- Holds a depth sensor (40 × 176 × 28 mm, 230 g) upright inside a robot's mast, looking out to the robot's front or rear.
- Datum: a vertical edge of the mast's spine. u runs along the spine's side face produced toward the robot's left, v straight out from that face.
- The spine's side face reaches from u = 0 back to −39. It has two M4 threads at u = −20, 40 apart in height.
- The sensor's back must lie at v = 64. Its two M4 threads are at u = 72, also 40 apart in height.
- Cables climb between spine and sensor at u = 30 to 44 and v = 9 to 50; leave them free.
- Load: the sensor's weight and the jolts of door sills.
- The same piece should serve the front and the rear of the mast: 400 a year.

The sensor stands 64 mm out and 72 mm to the left of the face that has its threads, with cables in between. A sheet folded twice into a Z goes round them: a foot on the spine, a leg straight out along the edge, and a flange to the left behind the sensor.

I laser-cut and fold it from 1.9 mm 5052 aluminium, which bends to a radius of its own thickness without cracking. The foot is 32 mm long and the flange runs 12 mm past the sensor's screws.

It is 60 mm wide in height, 10 mm beyond the screws at each end. The weight therefore acts edgewise on the sheet: 2.3 N at 78 mm is 180 N mm on a modulus of 1.9 × 60² / 6 = 1,140 mm³. The weight also twists the leg with 2.3 × 72 = 170 N mm, which makes about 2 MPa. Both are next to nothing, even with jolts. A jolt along v bends the sheet flatwise, worst at the foot's screws: each g puts 2.3 × 92 = 210 N mm on (60 − 9) × 1.9² / 6 = 31 mm³, or about 7 MPa. 5052-H32 yields at 160 or more, so that holds too.

The piece is symmetrical about its middle height, so it can be turned over for the other side.

CAD program (OpenSCAD, mm):

```openscad
// Sensor bracket. x is the brief's u and z its v; y runs along the mast's height, from the bracket's middle.

$fn = 96;

EYE_X = 226;
SHEET = 1.9;
CLEAR = 4.5;  // M4
SPINE_BACK = 154;
SPINE_HALF = 35;
SPINE_SIDE_X = 134;
MAST_SENSOR_BACK = 99;
MAST_SENSOR_BOLTS = 40;
MAST_SENSOR_FEET = [for (way = [-1, 1]) [SPINE_SIDE_X - SPINE_BACK, way * MAST_SENSOR_BOLTS / 2]];
MAST_SENSOR_HOLES = [for (way = [-1, 1]) [EYE_X - SPINE_BACK, way * MAST_SENSOR_BOLTS / 2]];
SENSOR_RISE = MAST_SENSOR_BACK - SPINE_HALF - SHEET;

FOOT = 32;
REACH = EYE_X - SPINE_BACK + 12;
WIDE = MAST_SENSOR_BOLTS + 20;
BEND_RADIUS = SHEET;  // inside the bend
TIP_RADIUS = 3;
eps = 0.1;

function arc(centre, r, from, to) =
    let (steps = $fn / 4)
    [for (i = [0:steps])
        let (a = from + (to - from) * i / steps)
        centre + r * [cos(a), sin(a)]];

// Through holes, reaching depth to either side of each place.
module holes(places, z, d, depth) {
    for (p = places)
        translate([p[0], p[1], z])
            cylinder(d = d, h = 2 * depth, center = true);
}

// The section of the folded sheet, running past both tips.
module section() {
    outer = BEND_RADIUS + SHEET;
    low = [-outer, outer];
    high = [BEND_RADIUS, SENSOR_RISE - BEND_RADIUS];
    polygon(concat(
        [[-FOOT - eps, 0]],
        arc(low, outer, -90, 0),
        arc(high, BEND_RADIUS, 180, 90),
        [[REACH + eps, SENSOR_RISE], [REACH + eps, SENSOR_RISE + SHEET]],
        arc(high, outer, 90, 180),
        arc(low, BEND_RADIUS, 0, -90),
        [[-FOOT - eps, SHEET]]
    ));
}

// The bracket seen from above, with its tips rounded.
module outline() {
    offset(r = TIP_RADIUS)
        offset(delta = -TIP_RADIUS)
            translate([-FOOT, -WIDE / 2])
                square([FOOT + REACH, WIDE]);
}

difference() {
    intersection() {
        rotate([90, 0, 0])
            linear_extrude(WIDE + 2 * eps, center = true)
                section();
        translate([0, 0, -eps])
            linear_extrude(SENSOR_RISE + SHEET + 2 * eps)
                outline();
    }
    holes(MAST_SENSOR_FEET, 0, CLEAR, 4);
    holes(MAST_SENSOR_HOLES, SENSOR_RISE, CLEAR, 4);
}
```
